A concrete cube of 300 mm and 62 kg rides in an open holder on a rover's deck. The holder is a U-shaped tray that lacks its two ends; this part closes one end. Datum: the middle of the tray on the deck, x towards this end, z up.

- Tray: side walls with outer faces at y = ±155.5, ending at x = 149 and z = 200. Each has holes for 4 mm rivets at x = 141, z = 22, 106 and 190.
- Cube: its face is at x = 150, its base at z = 4.5, its centre of mass at z = 154.5. It is lifted in from above.
- In a kerb collision the cube pushes this end outwards with 2.0 kN, and must not topple over it.
- Rain and wet concrete.
- Yearly need: two.

The wall has to stop a stiff cube, so I carry the push straight into the tray's sides. One sheet is folded into a shallow U whose 22 mm flanges lap the tray from outside. The cube's edges press close to the folds, and the flanges load the rivets in shear.

Six rivets share 2.0 kN, on average 333 N each. The push comes at the height of the centre of mass, 48.5 mm above the middle rivets, and the rows are 84 mm apart, so the top two rivets take the most: 333 + 2000 x 48.5 / (4 x 84) = 622 N each. On 1.52 mm sheet that is 622 / (4 x 1.52) = 102 MPa of bearing pressure, still low for stainless steel 304, which yields at about 205 MPa. This steel also needs no paint, which wet concrete would scrape off. The part is laser-cut and folded with an inner radius of 2 mm.

The inner face stands at x = 151.5 and leaves the cube 1.5 mm. The top is at z = 200, level with the tray and 45 mm above the centre of mass, so the cube can't topple over it. The lower edge is 2 mm above the deck. The rivet holes are 4.1 mm, 10 mm from the flange's edge.

The model, in CadQuery:

```python
"""Holder wall."""

import cadquery as cq

SKIN = 1.52
BEND_R = 2
HOLDER_X = 153
HOLDER_Y = 155.5
HOLDER_H = 200
HOLDER_LAP = 22
RIVET_X, RIVET_Z, RIVET_HOLE = 141, (22, 106, 190), 4.1


def block(length, width, radius):
    """A block from the lap's free edge towards +x, with its two far upright edges rounded."""
    return (
        cq.Workplane("XY", origin=(HOLDER_X - HOLDER_LAP, 0, 2))
        .box(length, width, HOLDER_H - 2, centered=(False, True, False))
        .edges("|Z and >X")
        .fillet(radius)
    )


def make_holder_wall():
    half = HOLDER_Y + SKIN
    wall = block(HOLDER_LAP, 2 * half, BEND_R + SKIN).cut(
        block(HOLDER_LAP - SKIN, 2 * HOLDER_Y, BEND_R)
    )
    rivets = (
        cq.Workplane("XZ")
        .pushPoints([(RIVET_X, z) for z in RIVET_Z])
        .circle(RIVET_HOLE / 2)
        .extrude(half, both=True)
    )
    return wall.cut(rivets)


result = make_holder_wall()
```
